An ultrasonic converter weighing 15 N hangs from a cast clamp head. Your part joins that head to the boss on the stand's rod, and sets how far out the converter hangs.

Take the head's flat back face as datum. Into it runs a 7.00 mm bore, with 12 mm of metal before it breaks into the jaws' space. The joint is permanent and must not turn. The converter's centre is 94 mm in front of the datum. Behind it, the part lies in a right-angled vee, 38 mm long, which takes round bar up to 10 mm. An M6 screw with a round tip presses it into the vee with 420 N. The user must be able to slide it by at least 50 mm with the vee filled along its whole length, and to roll it to any angle. It is wiped with 70% ethanol. Yearly need: 1,000.

Sliding and rolling in a vee call for plain round bar. Stainless 303 withstands the wiping and turns well, so the part is cut from 8.5 mm bar with one end turned down.

The body is 109 mm long. With 38 mm in the vee, 71 mm is left for travel. At full reach the load hangs 71 + 94 = 165 mm from the vee's edge: 15 × 165 / 60.3 = 41 MPa in the bar, far below the steel's yield.

The spigot is 11 mm long, 1 mm less than the metal it sits in, so it can't reach the jaws. It measures 7.03 mm over its knurl, for a press fit in the 7.00 mm bore. Its stress is 15 × 94 / 33.7 = 42 MPa, about the same as the bar's. The step to 8.5 mm stops against the head's back face.

Both ends have a 0.6 mm chamfer, to lead them in. Three shallow dimples are spotted in a row near the head.

The model, in CadQuery:

```python
"""Clamp arm."""

import cadquery as cq

ARM_D = 8.5
ARM_L = 109
ARM_CHAMFER = 0.6
DIMPLES, DIMPLE_D, DIMPLE_DEPTH = [(-ARM_D / 2, 0, -15 - 8 * i) for i in range(3)], 2.5, 0.3
SPIGOT_D, SPIGOT_L, SPIGOT_GRIP = 7, 11, 0.03  # knurled

arm = (
    cq.Workplane("XY")
    .circle(ARM_D / 2)
    .extrude(-ARM_L)
    .union(cq.Workplane("XY").circle(SPIGOT_D / 2 + SPIGOT_GRIP / 2).extrude(SPIGOT_L))
    .faces("<Z or >Z")
    .edges()
    .chamfer(ARM_CHAMFER)
)

dimple = (
    cq.Workplane("XZ")
    .lineTo(0, DIMPLE_D / 2)
    .lineTo(DIMPLE_DEPTH, DIMPLE_D / 2)
    .lineTo(DIMPLE_DEPTH + 0.3 * DIMPLE_D, 0)
    .close()
    .revolve(360, (0, 0), (1, 0))
)
for position in DIMPLES:
    arm = arm.cut(dimple.translate(position))

result = arm
```
